On top of a robot's camera mast sits a 3D vision sensor of 1.3 kg, with a 0.65 kg camera standing on it. Design the seat that joins it to the mast.

The mast ends in two upright square tubes of aluminium, 30 x 30 x 2 mm, side by side with 12 mm between them; their common centre is the datum. The sensor's base is 150 x 170 mm, the longer side in the direction in which the tubes stand side by side. It has four M6 threads, 12 mm deep, at (±42, ±52), and the screws come from below. The seat must not show beyond the sensor. It stays on the tubes for good. One each on 300 robots a year.

A flat plate does the whole job: it closes both tubes and spreads the sensor's four screws beyond them. I cut it by laser from 6 mm 5052-H32, an alloy that welds well to the tubes.

At 110 x 130 mm it leaves 13 mm of metal from each screw's centre to the edge, and stays 20 mm inside the sensor's outline on every side. The screw centres lie 31 mm from the nearest tube corner, so a key reaches the heads past the weld.

The thickness suits the screws too: an M6 x 16 passes the 6 mm plate and enters the sensor by 10 mm, short of the thread's 12 mm. Holes are 6.6 mm, which takes up small shifts from welding. The corners are rounded to 12 mm.

The part in CadQuery (millimetres):

```python
"""Mast head plate."""

import cadquery as cq

CLEARANCE = {2.5: 2.9, 3: 3.4, 4: 4.5, 5: 5.5, 6: 6.6, 8: 9, 10: 11, 12: 13.5}
MAST_PLATE_T = 6
HEAD_PLATE = (110, 130)
SENSOR_SCREWS = [(x, y) for x in (-42, 42) for y in (-52, 52)]

result = (
    cq.Workplane("XY")
    .rect(*HEAD_PLATE)
    .extrude(MAST_PLATE_T)
    .edges("|Z")
    .fillet(12)
    .faces(">Z")
    .workplane(origin=(0, 0, MAST_PLATE_T))
    .pushPoints(SENSOR_SCREWS)
    .hole(CLEARANCE[6])
)
```
